Design the cover for a gear train on the side of a robot's wrist. It keeps grease in and water out (IP54).

Lay u along the line of gears from the wheel's axis toward the motor, v upward across it, and measure heights from the joint face. The wheel, 87 mm across, is at u = 0; three idlers, 106.5 across, at 93.75, 197.25 and 300.75; the pinion, 54 across, at 378. Gears and their centre screws reach 21.3 mm high. The idlers' pins are only pressed in, and the cover must stop any that creep, within 1 mm.

The wrist has M5 threads at (433, -12.6), (300.75, ±65.5), (197.25, 75.1), (197.25, -65.5), (0, ±93.5) and (-93.5, 0). Grease is changed through M12×1.5 plugs. Weight at the wrist costs payload. 1,500 a year.

A long shallow lid with local lumps inside is a casting's job. I use A356 for its weight, sand-cast over a core with 2 degrees of draft. Only the joint face, the pads and the holes are machined.

The outline follows the gears. The rim is 12 mm thick at the joint, so that all eight M5 screws stand on solid metal and press straight on the liquid gasket. Their heads sink into counterbores 25 mm above the joint. In a plain rim, these 12 mm counterbores leave only 0.5 to 1.3 mm of metal to the grease chamber's upper corner, and a core that sits 1 mm off can open it, so that grease gets out and water in. So each screw has a column inside the rim, from joint to roof, 18 mm across at the roof and drafted to 16 at the joint. It leaves 3 mm round the counterbore, or 2 with the core 1 mm off, and clears the idlers by 3.5 mm.

The lid is 29 mm high with a 4 mm roof, which leaves 25 inside. Over each idler a 14 mm pad hangs from the roof and is milled at 22 mm, so a creeping pin stops after 0.7 mm and a sound one never touches.

Four millimetres of roof won't hold a taper plug. Two bosses, 26 across and 9 deep, carry the M12×1.5 threads, one near the pinion for filling and one near the wheel for letting old grease out.

The part in CadQuery (millimetres):

```python
"""Bend cover, in the forearm's coordinates.

The wheel's axis is at x = 1040, z = 0. The joint face is at y = 115, and heights run toward +y.
The line of gears (u) runs from the wheel toward -x and climbs 13 degrees toward +z.
"""

from math import asin, atan2, cos, degrees, hypot, radians, tan
import cadquery as cq

Y = cq.Vector(0, 1, 0)


def polar(r, angle):
    return r * cos(radians(angle)), r * cos(radians(angle - 90))


def centres(a, b):
    return MODULE * (a + b) / 2


CLEAR = {5: 5.5}  # ISO 273
STOCK = 3
DRAFT = 2
FOREARM_L = 1040
MODULE = 1.5
WRIST_PINION, IDLER, WRIST_WHEEL = 34, 69, 56  # teeth

CHEEK_R, IDLER_RIM, COVER_H, COVER_WALL, COVER_ROOF = 100, 72, 29, 12, 4
BEND_MOTOR_AT = cq.Vector(  # a train of three idlers
    FOREARM_L - ((centres(WRIST_PINION, WRIST_WHEEL) + 3 * centres(IDLER, IDLER)) ** 2 - 85 ** 2) ** 0.5, 85, 85)
BEND_FACE = BEND_MOTOR_AT.y + 30  # under the cover


def idlers(motor, face, count):
    way = cq.Vector(FOREARM_L - motor.x, 0, -motor.z).normalized()
    return [cq.Vector(motor.x, face, motor.z) + way * (centres(WRIST_PINION, IDLER) + k * centres(IDLER, IDLER)) for k in range(count)]


def cover_rim(motor, train, end_r):
    """The circles that a cover's outline runs round."""
    return [(motor.x - 47, motor.z + 40, 16), (motor.x - 47, motor.z - 40, 16), (train[0].x, train[0].z, IDLER_RIM),
            (train[-1].x - 65, train[-1].z - 122, -60), (FOREARM_L, 0, end_r), (train[0].x, train[0].z + 1, IDLER_RIM)]


BEND_IDLERS = idlers(BEND_MOTOR_AT, BEND_FACE, 3)
BEND_RIM = cover_rim(BEND_MOTOR_AT, BEND_IDLERS, CHEEK_R)


def cover_screws(motor, train, end_r):
    way = (train[1] - train[0]).normalized()
    across, end = way.cross(Y), cq.Vector(FOREARM_L, train[0].y, 0)
    flare = {1: (end_r - IDLER_RIM) / (end - train[0]).Length, -1: 0}  # the rim's straight side widens toward the wheel
    mouths = [cq.Vector(motor.x - 56, end.y, motor.z)]
    mouths += [p + across * (s * (IDLER_RIM - 6.5 + flare[s] * (p - train[0]).Length)) for p in train[:2] for s in flare]
    return mouths + [end + w * (end_r - 6.5) for w in (across, way, across * -1)]


BEND_COVER_SCREWS = cover_screws(BEND_MOTOR_AT, BEND_IDLERS, CHEEK_R)
COVER_GRIP, COVER_BOSS, PIN_PAD = 25, (26, 9), (14, 22)  # a milled pad over each idler's screw: its diameter, and its height above the joint
COLUMN_D = 18  # of the column round each cover screw, at the roof: it keeps 3 mm between the counterbore and the grease

# Inlet by the motor's pinion and outlet by the wheel, for taper plugs DIN 906 M12 x 1.5, which seal in the thread.
ROOF = BEND_FACE + COVER_H
COVER_PORTS = [cq.Vector(BEND_MOTOR_AT.x + 32, ROOF, BEND_MOTOR_AT.z), cq.Vector(FOREARM_L + 40, ROOF, 0)]


def belted(circles, level, inset=0):
    """A wire that runs anticlockwise round circles (x, z, radius) at height y; a negative radius is a hollow."""
    circles = [(u, v, r - inset) for u, v, r in circles]
    spans = []
    for (u0, v0, r0), (u1, v1, r1) in zip(circles, circles[1:] + circles[:1]):
        side = degrees(atan2(v1 - v0, u1 - u0) + asin((r0 - r1) / hypot(u1 - u0, v1 - v0))) - 90
        (a0, b0), (a1, b1) = polar(r0, side), polar(r1, side)
        spans.append(((u0 + a0, v0 + b0), (u1 + a1, v1 + b1)))
    wire = cq.Workplane("XZ", origin=(0, level, 0)).moveTo(*spans[0][0])
    for (_, end), (following, _) in zip(spans, spans[1:] + spans[:1]):
        wire = wire.lineTo(*end).tangentArcPoint(following, relative=False)
    return wire.close().val()


def drafted(rim, height, inset=0):
    """A block inside the rim, from the stock under the joint face up to a height above it."""
    start, end = BEND_FACE - STOCK, BEND_FACE + height
    wires = [belted(rim, start, inset), belted(rim, end, inset + (end - start) * tan(radians(DRAFT)))]
    return cq.Workplane(obj=cq.Solid.makeLoft(wires, True))


def turned(profile):
    """Revolves corners (radius, height) round the y axis."""
    return cq.Workplane("XY").polyline(profile).close().revolve(360, (0, 0, 0), (0, 1, 0))


def placed(piece, points):
    return cq.Workplane("XY").newObject([piece.val().moved(cq.Location(p)) for p in points])


# the core leaves room for the screws' columns, with 2 degrees of draft
column = turned([(0, -4), (COLUMN_D / 2 - 1, -4), (COLUMN_D / 2 + 0.05, 26), (0, 26)])
hollow = (
    drafted(BEND_RIM, COVER_H - COVER_ROOF, COVER_WALL)
    .faces(">Y").edges().fillet(2.5)
    .cut(placed(column, BEND_COVER_SCREWS))
)

pads = [p + Y * PIN_PAD[1] for p in BEND_IDLERS]
pad = turned([(0, -2), (PIN_PAD[0] / 2, -2), (PIN_PAD[0] / 2 + 1, 4), (0, 4)])
boss = (
    turned([(0, -1), (COVER_BOSS[0] / 2, -1), (COVER_BOSS[0] / 2 - 2, -COVER_BOSS[1]), (0, -COVER_BOSS[1])])
    .faces("<Y").edges().fillet(2)
)
blank = (
    drafted(BEND_RIM, COVER_H)
    .faces(">Y").edges().fillet(7)
    .cut(hollow)
    .union(placed(pad, pads))
    .union(placed(boss, COVER_PORTS))
)

# the joint face and the pads are milled
joint = cq.Workplane("XY").box(560, 5, 310).translate((870, BEND_FACE - 2.5, 0))
pad_face = turned([(0, 0), (9, 0), (9, -STOCK), (0, -STOCK)])
piece = blank.cut(joint).cut(placed(pad_face, pads))

# screw holes and grease ports, from the roof down
result = (
    piece.copyWorkplane(cq.Workplane("ZX", origin=(0, ROOF, 0)))
    .pushPoints([(p.z, p.x) for p in BEND_COVER_SCREWS])
    .cboreHole(CLEAR[5], 12, COVER_H - COVER_GRIP)
    .pushPoints([(p.z, p.x) for p in COVER_PORTS])
    .hole(12)
)
```
